On a folding sprayer drone, each arm swings sideways until it lies against its neighbour. This clip near the arm's end has two jobs: it carries the spray hose and keeps the folded arm from swinging out.

- It sits on a 40 mm tube, can be moved and changed, and may not need holes in the tube.
- A 4 mm hose runs 30.5 mm below the tube's axis. It must be held but never pinched.
- The neighbour offers a springy nylon leaf, its top 6 mm below the tube's axis. On it stands a stud 1.5 mm high, 5.6 mm wide at its foot, with flanks of 35°.
- With the arm folded, the stud's centre lies 25.5 mm beside the axis and 2 to 7 mm outboard of the clip's middle, depending on the arm.
- The arm may arrive up to 5 mm low.
- A hand must be able to pull it free.
- Fertiliser, rinsing, sun. 18,000 a year.

The clip must open over a tube and take knocks, so I mould it in unfilled PA6, which is tougher than a glass-filled grade. A 2.5 mm band, 19 mm wide, closes by one M4 screw through a tab below.

The hose lies in the same tab, across the 1 mm slit. Its eye is moulded oblong, 5.1 × 4 mm. When the screw shuts the slit, the eye becomes round, so tightening can't pinch the hose.

A barb grows from the side that meets the neighbour. Its lowest edge hangs 5.7 mm below the axis and so hooks 1.2 mm behind the stud. The back of the hook slopes by 35° like the stud, which lets a firm pull free it. The leaf does the springing.

The barb's underside rises outward at about 30° to the level of the axis, 6 mm above the leaf, and so lifts an arm that arrives 5 mm low. It runs over the clip's whole width, because the stud's place differs between arms.

The model, in CadQuery:

```python
"""Stowing clip. The outermost hose clip, whose barb snaps over the stud on the next arm's leaf."""

import cadquery as cq

RIB_DRAFT = 0.6
M4_FREE = 4.5
TUBE_D = 40
CLIP_W = 19
CLIP_D = 45
CLIP_TAB_T, CLIP_TAB_Z, CLIP_SCREW_Z, SLIT = 11, -42, -36.5, 1
CLIP_NOSE = [(21, -1), (32, -1), (37, 2), (38, 0), (28.2, -5.8), (25.9, -4.2), (21, -4.2)]  # the barb that holds a folded arm; its upturned tip lifts a sagging one
HOSE_Z = -30.5
HOSE_EYE = 4

section = (
    cq.Sketch()
    .circle(CLIP_D / 2)
    .push([(0, CLIP_TAB_Z / 2)])
    .rect(CLIP_TAB_T, -CLIP_TAB_Z)
    .reset()
    .clean()
    .vertices("<Y")
    .fillet(1.5)
    .reset()
)
nose = (
    cq.Sketch()
    .polygon(CLIP_NOSE[::-1] + CLIP_NOSE[-1:])
    .vertices()
    .fillet(0.5)
    .reset()
)

bore = cq.Workplane("YZ").circle(TUBE_D / 2).extrude(CLIP_W, taper=-RIB_DRAFT)
eye = (
    cq.Workplane("YZ")
    .center(0, HOSE_Z)
    .slot2D(HOSE_EYE + SLIT + 0.1, HOSE_EYE)
    .extrude(CLIP_W, taper=-3)
)
slit = (
    cq.Workplane("YZ")
    .center(0, (CLIP_TAB_Z - 1) / 2)
    .rect(SLIT, 1 - CLIP_TAB_Z)
    .extrude(CLIP_W, taper=-RIB_DRAFT)
)
screw = (
    cq.Workplane("XZ", origin=(0, CLIP_TAB_T, CLIP_SCREW_Z))
    .circle((M4_FREE + 0.2) / 2)
    .extrude(2 * CLIP_TAB_T, taper=RIB_DRAFT)
)

clip = (
    cq.Workplane("YZ")
    .placeSketch(section)
    .extrude(CLIP_W / 2, taper=RIB_DRAFT)
    .union(cq.Workplane("YZ").placeSketch(nose).extrude(CLIP_W / 2, taper=RIB_DRAFT))
    .cut(bore)
    .cut(eye)
    .cut(slit)
    .mirror("YZ", union=True)
    .cut(screw)
)

result = clip
```
